Between a puppet's forearm and the flat rod that moves it, a spacer is clamped by a screw that presses with about 200 N. It sits on a round barrel of 6.9 mm, whose axis is the datum. The rod passes back over a nylon strap, and must not press on it. The strap is a loose loop, 7.1 mm across inside, that stands 2.95 mm off each face of the 3 mm forearm when it is centred.

The spacer also closes one side of the spear's seat: a steel ball end with a flat 3.2 mm across, flush with the forearm and centred 8.4 mm from the datum, must not fall out. The rod's head is 21 mm square. A set needs four, so 80,000 a year, for indoor use, and the clamp relies on dry friction.

Three faces decide this ring. Its thickness of 3 mm exceeds the centred strap's 2.95 mm by only 0.05 mm, and plywood can run a few tenths thin. The rod then touches the strap and may rub, but it pushes the loose loop aside and does not clamp it: the loop can shift (7.1 - 3) / 2 = 2 mm toward the forearm's far face, or about 1.5 mm once its curve meets the corners of the wood. So ordinary 3 mm sheet will do for the ring. Its bore is 7.2 mm, an easy slip over the 6.9 mm barrel.

The outside is 18 mm. That radius of 9 mm reaches past the centre of the ball's flat and covers 2.2 mm of its 3.2 mm, enough to keep it in. It also stays 1.5 mm inside the edges of the rod's head, so the ring is backed by wood all round.

I considered a plastic spacer, but bare wood grips better under the screw, and the clamp lives on friction. A laser cuts the ring from the gaps between larger pieces, so it costs hardly any sheet and no tool. It has no right or wrong side for the builder to mind.

The model, in FreeCAD:

```python
"""Pivot washer."""

import FreeCAD as App
import Part
from FreeCAD import Vector

PLY = 3
PIVOT_AF = 7.2  # diameter of the round bore here; also the width across flats of the hexagon holes in forearm and rod
WASHER_D = 18  # of the same plywood, behind the rod's head; it keeps the rod off the nylon strap

base = Vector(0, 0, -PLY / 2)
washer = Part.makeCylinder(WASHER_D / 2, PLY, base)
washer = washer.cut(Part.makeCylinder(PIVOT_AF / 2, PLY, base))

result = washer
Part.show(result)
```
